Two small servo motors in a robot's wrist each drive a toothed belt. The belts must be tensioned at assembly by moving the motor, and this part carries the motor while it moves. Datum: the motor's axis and the ledge it is mounted on.

- Motor: 40 mm square, spigot 30 mm and 2.5 mm long, four M3 x 8 screws on a 46 mm circle that come through its 5 mm flange from behind. Its flange face lies level with the ledge, and its body hangs through a window that reaches 32.5 mm to each side.
- Ledge: from there out to walls at 40.5 mm on each side. M3 threads at 12 mm each way along the belt and 36 mm each way across it.
- Along the belt there are 25 mm of room each way.
- The belt runs from 14 mm above the ledge.
- Adjustment: 3 mm in all. Belt pull: up to 100 N.

800 a year.

The motor has to slide along the belt and stay square to it. A flat plate, 80 mm across between walls 81 mm apart, rests on both ledges, which keep the shaft square to the belt, and clears each wall by 0.5 mm. It is 42 mm long, just more than the motor, and keeps clear of the ends of the bay over the whole adjustment.

Four slots, 3.4 mm wide and lengthened by 3 mm, give the travel. They also guide the plate, as their M3 screws leave it only 0.2 mm to each side, so it never reaches the walls. Their screws sit on washers and clamp the plate once the belt is tight.

The motor's screws come from behind, so the plate itself is tapped M3. At 3 mm thickness it takes the full 3 mm by which the M3 x 8 screws pass the flange, and it holds the whole spigot in a 30.3 mm hole. Screw heads end about 6.5 mm above the ledge, well under the belt. It is laser-cut from mild steel sheet, tapped and zinc-plated.

CAD program (build123d, mm):

```python
"""Motor plate."""

import math
from typing import NamedTuple
from build123d import *

class Holes(NamedTuple):
    """A pattern of holes in a face, whose normal points out of the metal."""
    face: Plane
    at: list
    d: float
    depth: float
    thread: float = 0  # tapped so deep
    reamed: bool = False
    sink: tuple = ()  # diameter and height of a counterbore above the face


class Bore(NamedTuple):
    """A round recess about the origin of a face, from one depth to another."""
    face: Plane
    d: float
    top: float
    floor: float
    fit: bool = False  # H7, with a lead-in


class Motor(NamedTuple):
    """An AC servo motor with brake and encoder; its shaft points along +z from the flange."""
    name: str
    frame: float
    spigot: float
    spigot_length: float
    circle: float
    screw: int
    flange: float
    shaft: float
    shaft_length: float
    key: float
    end_screw: int
    lengths: tuple  # stator, brake, encoder
    grams: tuple  # stator, rotor, brake, encoder
    sockets: tuple  # mouths of the power and encoder sockets
    out: tuple


def ring(circle, angles, x=0.0, y=0.0):
    return [(x + circle / 2 * math.cos(math.radians(a)), y + circle / 2 * math.sin(math.radians(a))) for a in angles]


def both(points):
    """The points and their images in the first axis, in order round the outline."""
    return [*points, *((u, -v, *rest) for u, v, *rest in reversed(points) if v)]


def oblong(u0, u1, v0, v1, r):
    return [(u0, v0, r), (u1, v0, r), (u1, v1, r), (u0, v1, r)]


def at_z(z):
    return Plane.XY.offset(z)


LEAD_IN = 0.5
TAP_DRILL = {3: 2.5, 4: 3.3, 5: 4.2, 6: 5, 8: 6.8, 10: 8.5, 12: 10.2, 32: 30.5}
CLEAR = {3: 3.4, 4: 4.5, 5: 5.5, 6: 6.6, 8: 9, 10: 11, 12: 13.5, 16: 18}  # ISO 273 medium, but for M16, which has 17.5 there
DRILL_POINT = 140
FOUR = (45, 135, 225, 315)
SERVO = "AC servo motor {} 220 V 3000 rpm (5000 at most), {} frame, with 24 V brake and 17-bit absolute encoder"
MOTOR_40 = Motor(SERVO.format("100 W", 40), 40, 30, 2.5, 46, 3, 5, 8, 25, 2, 3, (52, 22, 30), (360, 100, 170, 70), ((-8, 24, -82), (-8, 24, -96)), (-1, 0, 0))
MOTOR_PLATE, MOTOR_PLATE_SHEET, PLATE_SLOTS, TENSION = oblong(-21, 21, -40, 40, 4), 3, both([(-12, 36), (12, 36)]), 3


def band(circles, inset=0.0):
    """The face inside tangents that run anticlockwise round circles (u, v, r); a negative r is a hollow."""
    circles = [(Vector(u, v), r - inset) for u, v, r in circles]
    if len(circles) == 1:
        return Face(Wire.make_circle(circles[0][1], Plane(circles[0][0])))
    normals = []
    for (a, ra), (b, rb) in zip(circles, circles[1:] + circles[:1]):
        normals.append(math.atan2((b - a).Y, (b - a).X) - math.acos((ra - rb) / (b - a).length))
    edges = []
    for k, (c, r) in enumerate(circles):
        start, end = normals[k - 1], normals[k]
        turn = (end - start) % math.tau if r > 0 else -((start - end) % math.tau)
        arc = [c + Vector(math.cos(a), math.sin(a)) * r for a in (start, start + turn / 2, end)]
        following, radius = circles[(k + 1) % len(circles)]
        edges += [Edge.make_three_point_arc(*arc), Edge.make_line(arc[2], following + Vector(math.cos(end), math.sin(end)) * radius)]
    return Face(Wire(edges))


def rounded(corners, inset=0.0):
    """The face of a polygon with round corners (u, v, r), moved in by inset."""
    if sum(a[0] * b[1] - a[1] * b[0] for a, b in zip(corners, corners[1:] + corners[:1])) < 0:
        corners = corners[::-1]
    circles = []
    for before, (u, v, r), after in zip(corners[-1:] + corners[:-1], corners, corners[1:] + corners[:1]):
        a, b = Vector(u - before[0], v - before[1]).normalized(), Vector(after[0] - u, after[1] - v).normalized()
        side = math.copysign(1, a.cross(b).Z)
        r = side * max(r - side * inset, min(r, 2))
        centre = Vector(u, v) + Vector(-a.Y - b.Y, a.X + b.X) * ((r + inset) / (1 + a.dot(b)))
        circles.append((centre.X, centre.Y, r))
    return band(circles)


def disc(circle, inset=0.0):
    return band([circle], inset)


def sharp(points):
    return Face(Wire.make_polygon(points))


def turned(profile, plane=Plane.XY):
    """A profile of (radius, height) revolved about the plane's normal."""
    return plane * Solid.revolve(Plane.XZ * sharp(profile), 360, Axis.Z)


def remove(*solids):
    add(list(solids), mode=Mode.SUBTRACT)


def machine(*features):
    """Cuts bores and hole patterns into the piece being built."""
    holes = []
    for f in features:
        r = f.d / 2
        if isinstance(f, Bore):
            mouth = [(r, -f.top - LEAD_IN), (r + LEAD_IN, -f.top)] if f.fit else [(r, -f.top)]
            remove(turned([(0, -f.floor), (r, -f.floor), *mouth, (0, -f.top)], f.face))
            continue
        core = TAP_DRILL[f.d] / 2 if f.thread and f.thread < f.depth else r
        step = [(r, -f.thread), (core, -f.thread)] if core < r else []
        mouth = [(0, f.sink[1]), (f.sink[0] / 2, f.sink[1]), (f.sink[0] / 2, 0)] if f.sink else [(0, 0)]
        tool = turned([*mouth, (r, 0), *step, (core, -f.depth), (0, -f.depth - core / math.tan(math.radians(DRILL_POINT / 2)))])
        holes += [f.face.location * Pos(u, v) * tool for u, v in f.at]
    if holes:
        remove(*holes)


def pierced(face, *holes):
    """The face less round holes (d, points) and other faces."""
    tools = [t for h in holes for t in ([h] if isinstance(h, Face) else [disc((u, v, h[0] / 2)) for u, v in h[1]])]
    return face.cut(*tools).face()


MOTOR_PLATE_THREADS = Holes(at_z(MOTOR_PLATE_SHEET), ring(MOTOR_40.circle, FOUR), 3, MOTOR_PLATE_SHEET, MOTOR_PLATE_SHEET)


def motor_plate_flat():
    slots = [band([(u - TENSION / 2, v, CLEAR[3] / 2), (u + TENSION / 2, v, CLEAR[3] / 2)]) for u, v in PLATE_SLOTS]
    return pierced(rounded(MOTOR_PLATE), (MOTOR_40.spigot + 0.3, [(0, 0)]), *slots)


with BuildPart() as p:
    extrude(motor_plate_flat(), MOTOR_PLATE_SHEET, dir=(0, 0, 1))
    machine(MOTOR_PLATE_THREADS)

result = p.part
```
